In this open vessel a blood analyzer makes its 3.5 mL red-cell dilution and draws it through a counting aperture, which that volume must cover. From the vertical axis at the rim (mm), two M3 standoffs meet it 26 below, 16 to each side and 2 behind the axis; a 1.6 mm probe enters from above, and 3 mm bore hoses bring diluent at the front and drain the lowest point. At the front, on an axis 46 below the rim, it holds a ruby disc of 10 x 1 between two 7 x 1.5 O-rings, pressed by an 11.8 mm spigot under an M16 x 1 union nut; opposite, a 1 mm platinum wire enters through a rubber sleeve 2.8 across and 4 long. The bath sees saline and hypochlorite, and 2,000 are made yearly.

Hose tails, socket, ears and funnel in one watertight piece call for injection moulding. Acrylic insulates the electrode and shows the liquid.

The room is 18.8 mm across at the rim and narrows to 16.8, which is draft for the core, then funnels into the drain. A dose of 3.5 mL stands about 11 mm above the funnel. The aperture's axis is then 5 mm below the surface, and the 5.8 mm passage to it is fully covered.

The front socket steps outwards: a seat for the first O-ring, then a ledge 3.4 mm further on that stops the spigot. Disc and two rings would be 4 mm thick when free, so each ring is squeezed by 0.3 mm, a fifth, however hard the nut is turned.

At the rear, a 2.6 mm seat grips the 2.8 mm sleeve on the wire, so no glue touches the sample.

The part in build123d (millimetres):

```python
"""Red bath. With the aperture's socket, threaded M16 x 1 outside, and opposite it, at the rear, a boss for the wire electrode and its seal."""

from build123d import *

RIGHT = (1, 0, 0)
LEFT = (-1, 0, 0)
CUT = Mode.SUBTRACT
CLEAR = {2: 2.4, 2.5: 2.9, 3: 3.4, 4: 4.8}


def seats(way, *points):
    """Places for screws, nuts and fittings: +z points the way that the head faces."""
    return [Location(Plane(origin=p, z_dir=way)) for p in points]


def sunk(places, depth):
    return [p * Pos(0, 0, -depth) for p in places]


BATH_R = 11
BATH_WALL = 2
BATH_H = 52
BEAM_Z = -46
EAR_Y = 16
EAR_Z = -26
INLETS = [(-4.5, -8), (4.5, -8), (0, -16)]
SEAT_X = 10.5
POCKET = 3.4
SOCKET_X = 20
UNION = (16, 6)
ELECTRODE_SEAT = (2.6, 4)


def rod(d, z0, z1, places=(Pos(),), mode=Mode.ADD):
    with Locations(*[p * Pos(0, 0, (z0 + z1) / 2) for p in places]):
        Cylinder(d / 2, abs(z1 - z0), mode=mode)


def cone(d0, d1, z0, z1, places=(Pos(),), mode=Mode.ADD):
    with Locations(*[p * Pos(0, 0, (z0 + z1) / 2) for p in places]):
        Cone(d0 / 2, d1 / 2, z1 - z0, mode=mode)


def holes(places, d, depth=4):
    rod(d, -depth, 2, places, CUT)


def turned(*profile, mode=Mode.ADD):
    with BuildSketch(Plane.XZ) as section:
        Polygon(*profile, align=None)
    revolve(section.sketch, Axis.Z, mode=mode)


def nipples(places, length, under):
    """Tails for a hose of 3 mm bore."""
    cone(3.8, 3.45, -0.5, length, places)
    cone(1.1, 1.35, -under, length, places, CUT)


BATH_ROOM = [(BATH_R - BATH_WALL + 0.4, 0), (BATH_R - BATH_WALL - 0.6, -BATH_H), (0.9, -BATH_H - 11)]
BATH_SIDES = seats(RIGHT, (0, 0, BEAM_Z)) + seats(LEFT, (0, 0, BEAM_Z))


def bath_cup(inlets):
    turned((0, 0), (BATH_R, 0), (BATH_R, -BATH_H - 0.8), (1.9, -BATH_H - 14), (1.75, -BATH_H - 24), (0, -BATH_H - 24))
    with BuildSketch(Plane.YZ.offset(-2)) as ears:
        with Locations((0, EAR_Z)):
            SlotOverall(2 * EAR_Y + 9, 9)
    extrude(ears.sketch, 3)
    holes(seats(RIGHT, (0, -EAR_Y, EAR_Z), (0, EAR_Y, EAR_Z)), CLEAR[3])
    nipples(seats(RIGHT, *[(BATH_R - 1.6, y, z) for y, z in inlets]), 8, 4)


def bath_core():
    with BuildPart() as room:
        turned((0, 0), *BATH_ROOM, (0, BATH_ROOM[-1][1]))
    return room.part


def bath_room():
    add(bath_core(), mode=CUT)
    cone(1.4, 1.1, -BATH_H - 24, -BATH_H - 10, mode=CUT)


with BuildPart() as bath:
    bath_cup(INLETS[2:])
    cone(UNION[0] + 0.3, UNION[0], 2, SOCKET_X - UNION[1], BATH_SIDES[:1])
    rod(UNION[0], SOCKET_X - UNION[1], SOCKET_X, BATH_SIDES[:1])
    cone(5.8, 5.4, 5, BATH_R + 3, BATH_SIDES[1:])
    for d, start in ((5.8, 0), (10.15, SEAT_X), (11.95, SEAT_X + POCKET)):  # the last step stops the spigot when the O-rings are squeezed by a fifth
        cone(d, d + (SOCKET_X - start) / 40, start, SOCKET_X, BATH_SIDES[:1], CUT)
    rod(1.05, 0, SOCKET_X, BATH_SIDES[1:], CUT)
    holes(sunk(BATH_SIDES[1:], -BATH_R - 3), *ELECTRODE_SEAT)
    bath_room()

result = bath.part
```
